Each detachable wing panel needs a piece that stops it from sliding off its joiner tube. It stays with the panel and enters the fuselage as the panel is pushed on. A plastic pin through it is the weak link: the pin breaks at 540 N, and this piece must survive that every time.

Put the origin at the pin's axis, with y pointing outboard. The pin is 2.5 mm thick. The panel's root rib, 3 mm of laminate, lies from y 15.2 to 18.2, and the piece is bonded to it. The pull comes from this rib moving outboard. Between rib and pin the way in is a flat slot, 14.3 × 2.2 mm at its tightest, which the pin crosses through its thin side. The slot ends 6 mm inboard of the pin. Outboard of the rib there is free space. 400 a year.

The pull should go into the rib by shape, with the glue only holding the piece in place. So I make a flat T whose head sits on the rib's outboard face: when the panel moves out, the rib pushes on the head and the head pulls on the pin.

It is cut by laser from 1.9 mm aluminium and deburred. The blade is 14 mm wide, which leaves 0.3 mm of play in the slot both ways. The head is 28 mm wide and 6 mm deep, so each shoulder laps the rib by about 7 mm. It starts 18.25 mm from the pin, which leaves 0.05 mm for glue.

The pin's hole is 2.7 mm. At 540 N its edge bears 540 / (2.5 × 1.9) = 114 MPa, and the 3.15 mm of metal behind it sees 45 MPa in shear. Both suit 6061-T6, so the pin goes first. The leading corners have a 4 mm radius to find the slot.

The model, in build123d:

```python
"""Retaining tongue."""

from build123d import *

CUT = Mode.SUBTRACT
ROOT = 260
PLATE, THICK_PLATE = 2, 3
BOND = 0.05  # bond line
ROOT_GAP = 0.2
TONGUE_W = 14
TONGUE_T = 1.9
SHEAR_PIN_Y = 245
SHEAR_PIN_D = 2.5
PANEL_START = ROOT + ROOT_GAP
PANEL_RIB_Y = PANEL_START + THICK_PLATE / 2


def rounded_polygon(points, radii, more=0.0):
    with BuildSketch() as sketch:
        Polygon(*points, align=None)
        for point, radius in zip(points, radii):
            if radius:
                fillet(sketch.vertices().sort_by_distance(point)[0], radius)
        if more:
            offset(amount=more)
    face = sketch.face()
    return face if face.normal_at().Z > 0 else -face


def discs(centres, diameter):
    with BuildSketch() as sketch:
        with Locations(*centres):
            Circle(diameter / 2)
    return sketch.sketch


def through(*sketches, mode=CUT):
    """Cuts plan outlines through the piece in hand, or keeps what lies inside them."""
    for sketch in sketches:
        extrude(sketch, 120, both=True, mode=mode)


def flat_piece(outline, *openings, thickness=PLATE, tabs=()):
    """A plate about z = 0, with its tabs and openings."""
    with BuildPart() as part:
        for sketch in (outline, *tabs):
            extrude(sketch, thickness / 2, both=True)
        through(*openings)
    return part.part


shoulder = PANEL_RIB_Y + THICK_PLATE / 2 + BOND - SHEAR_PIN_Y
half = TONGUE_W / 2
points = [
    (-half, -4.5), (half, -4.5), (half, shoulder), (half + 7, shoulder), (half + 7, shoulder + 6), (-half - 7, shoulder + 6),
    (-half - 7, shoulder), (-half, shoulder)
]

result = flat_piece(rounded_polygon(points, [4, 4, 0, 0, 2, 2, 0, 0]), discs([(0, 0)], SHEAR_PIN_D + 0.2), thickness=TONGUE_T)
```
